- Spreads the pull of one lift chain to two rods, from which a carriage hangs.
- Datum: the chain's centre line, upright. The chain carries on through this part and needs an opening of 46 mm across and 34 mm front to back.
- Above: a steel block, 88 mm wide, stands on the top face from 19.8 to 39.8 mm behind the chain, and takes its pull.
- Rods: two M16 bolts with their heads on top, 60 mm in front of and 60 mm behind the chain. They must not turn when nuts below are adjusted.
- A 40 mm square sensor looks down at the top face, centred 105 mm behind the chain. It must see steel while the chain is tight.
- Load: 9.2 kN; 18.4 kN if the other chain breaks.
- 8 a year.

This is a short beam, held down by two rods and pulled up between them, with a window in its middle. The weak section is the window's rear edge, 77 mm from the front rod, where only 42 mm of the 88 mm width is left.

With one chain broken each rod takes 9.2 kN, so the moment there is 708 N m. In 25 mm plate the stress is about 162 MPa. S355 leaves a factor of about two, and the material suits a part that holds up the load. At 20 mm it would be over 250 MPa.

I laser-cut it to 88 x 210 mm. The outline is not centred on the chain: it ends 85 mm in front and 125 mm behind. The extra length at the rear is the sensor's target and covers its whole 40 mm face.

The rod holes are tapped M16 through the full 25 mm. The bolts screw in down to their heads and stay put while the nuts below are turned to level the carriage.

The model, in CadQuery:

```python
"""Anchor head."""

import cadquery as cq

ANCHOR_HEAD = (88, 210, 25)
ANCHOR_HEAD_Y = 20
ANCHOR_RODS = 120
CHAIN_WINDOW = (46, 34)


def pair(distance):
    return [(0, -distance / 2), (0, distance / 2)]


size = ANCHOR_HEAD
y = ANCHOR_HEAD_Y
d = 16

window = (
    cq.Workplane("XY")
    .rect(*CHAIN_WINDOW)
    .extrude(-size[2])
    .edges("|Z")
    .fillet(5)
)

plate = (
    cq.Workplane("XY")
    .center(0, y)
    .rect(*size[:2])
    .extrude(-size[2])
    .edges("|Z")
    .fillet(5)
    .cut(window)
)

rods = cq.Workplane("XY").pushPoints(pair(ANCHOR_RODS)).circle(d / 2).extrude(-size[2])

result = plate.cut(rods)
```
